- 3,000 a year are needed, one per rope.
- The part ends a 4 ±0.1 mm stranded tungsten rope at the winding drum of a vacuum furnace. The rope's wires can be spread to 5.2 mm at the cut end.
- Datum: the centre of the drum's pocket, which takes a 9.5 mm ball. The rope leaves through a 7 mm slot, and the drum's groove starts 10 mm from the datum.
- Turns that stay on the drum take most of the weight. The part sees 380 N along the rope, and 1,900 N once at proof.
- A loose guide with a 4.5 mm bore runs on the rope and must not come off over this end.
- It works below 100 °C, in vacuum and argon, without oil or plating.
- Low cost matters more than heat resistance.

At 380 N and below 100 °C there is no need for a refractory metal. Stainless 310 swages well, resists corrosion bare and costs less. A blank is turned from bar, closed on the rope in dies and polished.

The pocket fixes the 9.5 mm ball. A 6 mm neck clears the 7 mm slot and still stops the guide. It ends 6 mm from the ball's centre, 4 mm short of the groove.

That short length is enough. The 3.7 mm bore grips over 7.1 mm, or 83 mm², which holds about 2.5 kN at 200 MPa and a friction of 0.15. The neck's section is 17.5 mm², so proof load gives 108 MPa.

The ball ends in a 5.6 mm flat, which leaves a rim round the bore instead of a knife edge. The bore widens to 4 mm there, so the spread wires wedge in. Where the loaded rope leaves, it opens to 4.3 mm on a curve.

CAD program (FreeCAD, mm):

```python
"""Anchor ball."""

from math import atan2, cos, sin, sqrt

import FreeCAD as App
import Part
from FreeCAD import Vector

ROPE_D = 4
SWAGED_D = 3.7  # mean bore as swaged: the valleys between the strands are full and the rope is squeezed from 58% to 68% metal
ANCHOR_BALL_D, ANCHOR_NECK_D, ANCHOR_REACH = 9.5, 6, 6  # sits in the slotted pocket of the drum
TIP_D = 5.6  # flat round the bore
WEDGE_L = 1.5  # the ball closes in a cone behind the rope's spread tip, which backs up the grip
BELL_D, BELL_L = 4.3, 1.2  # rounded mouth where the loaded rope leaves
ROOT_R = 0.8  # between ball and shank
EDGE = 0.2  # chamfer at the end of the shank


def rim(ball_d, d):
    """How far from its centre a ball is d across."""
    return sqrt(ball_d**2 - d**2) / 2


ball_r = ANCHOR_BALL_D / 2
shank_r = ANCHOR_NECK_D / 2
reach = ANCHOR_REACH

tip, bore = -rim(ANCHOR_BALL_D, TIP_D), SWAGED_D / 2

# rounded mouth, tangent to the bore
bell_rise = BELL_D / 2 - bore
bell_r = (BELL_L**2 + bell_rise**2) / (2 * bell_rise)
half = atan2(bell_rise, BELL_L)
bell_start = Vector(reach - BELL_L, bore, 0)
bell_mid = bell_start + Vector(bell_r * sin(half), bell_r * (1 - cos(half)), 0)
bell_end = Vector(reach, BELL_D / 2, 0)

# root fillet, tangent to the ball and the shank
root_y = shank_r + ROOT_R
root_x = sqrt((ball_r + ROOT_R)**2 - root_y**2)
root = Vector(root_x, root_y, 0)
root_ball = root * (ball_r / (ball_r + ROOT_R))
root_shank = Vector(root_x, shank_r, 0)
half = atan2(root_x, root_y) / 2
root_mid = root - Vector(sin(half), cos(half), 0) * ROOT_R

# half section above the axis
tip_edge = Vector(tip, TIP_D / 2, 0)
inside = Part.makePolygon([
    tip_edge,
    Vector(tip, ROPE_D / 2, 0),
    Vector(tip + WEDGE_L, bore, 0),
    bell_start,
])
shank = Part.makePolygon([
    bell_end,
    Vector(reach, shank_r - EDGE, 0),
    Vector(reach - EDGE, shank_r, 0),
    root_shank,
])
profile = Part.Wire(
    inside.Edges
    + [Part.Arc(bell_start, bell_mid, bell_end).toShape()]
    + shank.Edges
    + [
        Part.Arc(root_shank, root_mid, root_ball).toShape(),
        Part.Arc(root_ball, Vector(0, ball_r, 0), tip_edge).toShape(),
    ]
)

result = Part.Face(profile).revolve(Vector(0, 0, 0), Vector(1, 0, 0), 360)
Part.show(result)
```
